Design the upper half of a pool robot's hollow bumper ring, which holds foam floats; 5,000 a year. Datum: robot's middle, z from the ground, mm.

- The lower half is 39 wide on a rounded rectangle, x ±201, y ±192, corner radius 70. The seam lies at z 150 and rises smoothly to z 160 at the middle of both sides.
- Its 3.5 mm screws come from below at (±112, ±192) and (±201, ±115). Round each is a slot 7.3 wide, 8.1 long and 1.5 deep, pointing at the ring's middle.
- Handle knobs pass above at y 0, x 185 to 214, underside z 187; folded, the handle rests on the sides.
- At the middle of front and rear its inner side is set back by up to 11, over a length of 112, so that fingers reach a latch.
- Air round the floats must escape upward.
- People lift the ring by the middle of a side: 110 N.
- Sun, chlorine, knocks on walls.

ASA stands the sun, and a channel open downward leaves its mould in one straight pull. The wall is 3 mm.

The section rises 25 mm above the seam. At the sides that reaches z 185, which leaves 2 mm under the knobs. Along the sides the screws stand 230 mm apart, so the seam can slip between them, and the halves bend as two channels, not as one closed tube. Even alone, the upper half would carry the 110 N lift: 110 × 230 / 4 = 6,300 N mm on a section modulus of about 700 mm³ is 9 MPa, where ASA yields at some 45. It would rise about 1.2 mm, less than the gap under the knobs.

Eight bosses carry the screws. They run 1.5 mm past the seam, and their 7 mm tips stand in the lower half's slots. Two mouldings this long never shrink alike; the tips slide towards or away from the middle, yet still centre one half on the other.

At front and rear the inner side follows the lower half's set-back, and the top is 3 mm lower there, so fingers get at the latch. Fourteen small vents in the top let out the air round the floats. Two of them stand where the ring is highest, at the middle of both sides: the next are at y ±58, 4.6 mm lower, and with those alone some air would stay caught between them while the robot stands level. The 2 mm under the knobs leave this air its way out. A lift bends the ring most at these two vents, and a small round hole raises the stress at its edge about threefold: 3 × 9 = 27 MPa at most, still below ASA's 45.

The part in CadQuery (millimetres):

```python
"""Bumper top."""

import math
import cadquery as cq

WALL = 3
DRAFT, LEAST_DRAFT = 0.75, 0.6
PILOT = {2.9: 2.3, 3.5: 2.8, 4.2: 3.3}  # core holes of the thread-forming screws
BUMPER_X, BUMPER_Y, BUMPER_R = 201, 192, 70  # its middle line
BUMPER_W, BUMPER_Z, BUMPER_UP, BUMPER_DOWN, BUMPER_RISE = 39, 150, 25, 13, 10
SCOOP_X, SCOOP_IN, SCOOP_DOWN = 56, 11, 3
BUMPER_VENTS, VENT_D = [(71.5, 186.5), (179, 161), (201.5, 58)], 4
BUMPER_SCREWS = [(112, BUMPER_Y), (BUMPER_X, 115)]  # the top's bosses stand in slots that point at the ring's middle


def tan(degrees):
    return math.tan(math.radians(degrees))


def four(x, y):
    return [(x, y), (-x, y), (-x, -y), (x, -y)]


def post(d, start, end, draft=DRAFT):
    """A round boss or core pin along z: d across at start, and slimmer by its draft towards end."""
    slim = d / 2 - abs(end - start) * tan(draft)
    return turned((0, start), (d / 2, start), (slim, end), (0, end))


def turned(*profile):
    """A body of revolution about z, from (radius, z) corners."""
    return cq.Workplane("XZ").polyline(profile).close().revolve(360, (0, 0), (0, 1))


def pilot(screw, mouth, end):
    """The core hole of a thread-forming screw, with its lead-in."""
    r, way = PILOT[screw] / 2, math.copysign(1, end - mouth)
    return turned((0, mouth), (r + 0.45, mouth), (r + 0.04, mouth + 0.5 * way), (r + 0.04 - abs(end - mouth) * tan(LEAST_DRAFT), end), (0, end))


def at_each(points, body):
    """Copies of a body at points in plan."""
    return cq.Workplane("XY").pushPoints(points).eachpoint(lambda loc: body.val().moved(loc))


def bumper_seam(y):
    """Height of the joint between the bumper's halves, which rises at the middle of both sides."""
    run = BUMPER_Y - BUMPER_R
    return BUMPER_Z + BUMPER_RISE * (1 + math.cos(math.pi * min(abs(y) / run, 1))) / 2


def bumper_section(plane, wall, scoop=0.0):
    """Across the ring, outward along the plane's x, with the seam at y = 0."""
    out, inner = BUMPER_W / 2 - wall, -BUMPER_W / 2 + wall + scoop * SCOOP_IN
    up, down, mid = BUMPER_UP - wall - scoop * SCOOP_DOWN, BUMPER_DOWN - wall, (out + inner) / 2
    return (
        cq.Workplane(plane)
        .bezier([(out, -1), (out - 0.3, 0.78 * up), (mid + 0.6 * (out - mid), 1.22 * up), (mid + 0.6 * (inner - mid), 1.22 * up), (inner + 0.3, 0.78 * up), (inner, -1)])
        .bezier([(inner, -1), (inner + 0.6, -0.9 * down), (mid + 0.6 * (inner - mid), -1.15 * down), (mid + 0.6 * (out - mid), -1.15 * down), (out - 0.6, -0.9 * down), (out, -1)])
        .close()
    )


def across_end(x):
    return cq.Plane((x, BUMPER_Y, BUMPER_Z), (0, 1, 0), (1, 0, 0))


def across_side(y):
    return cq.Plane((BUMPER_X, y, bumper_seam(y)), (1, 0, 0), (0, -1, 0))


def bumper_ring(wall=0):
    run_x, run_y = BUMPER_X - BUMPER_R, BUMPER_Y - BUMPER_R
    corner_axis = (-BUMPER_R, 0), (-BUMPER_R, -1)
    end = cq.Solid.makeLoft([bumper_section(across_end(SCOOP_X * k / 5), wall, (1 + math.cos(math.pi * k / 5)) / 2).val() for k in range(-5, 6)])  # finger scoop at the catch
    side = cq.Solid.makeLoft([bumper_section(across_side(run_y * k / 6), wall).val() for k in range(-6, 7)])
    half = (
        cq.Workplane(obj=end)
        .union(bumper_section(across_end(SCOOP_X), wall).extrude(run_x - SCOOP_X))
        .union(bumper_section(across_end(-SCOOP_X), wall).extrude(-(run_x - SCOOP_X)))
        .union(bumper_section(across_end(run_x), wall).revolve(90, *corner_axis))
        .union(cq.Workplane(obj=side))
        .union(bumper_section(across_side(-run_y), wall).revolve(90, *corner_axis))
    )
    return half.union(half.rotate((0, 0, 0), (0, 0, 1), 180))


def under_seam():
    run = BUMPER_Y - BUMPER_R
    return (
        cq.Workplane("YZ")
        .spline([(run * k / 6, bumper_seam(run * k / 6)) for k in range(-6, 7)], tangents=[(1, 0), (1, 0)])
        .lineTo(300, BUMPER_Z)
        .lineTo(300, 50)
        .lineTo(-300, 50)
        .lineTo(-300, BUMPER_Z)
        .close()
        .extrude(300, both=True)
    )


screws = [at for xy in BUMPER_SCREWS for at in four(*xy)]
vents = [at for xy in BUMPER_VENTS for at in four(*xy)] + [(BUMPER_X, 0), (-BUMPER_X, 0)]  # the air round the floats leaves here; the last two stand where the ring is highest

top = (
    bumper_ring()
    .cut(bumper_ring(WALL))
    .cut(under_seam())
    .union(at_each(screws, post(7.6, BUMPER_Z + BUMPER_UP - 2, BUMPER_Z - 1.5)))
    .cut(at_each(screws, pilot(3.5, BUMPER_Z - 1.5, BUMPER_Z + BUMPER_UP - 5)))
    .cut(at_each(vents, post(VENT_D, BUMPER_Z + 45, BUMPER_Z + 10)))
)

result = top
```
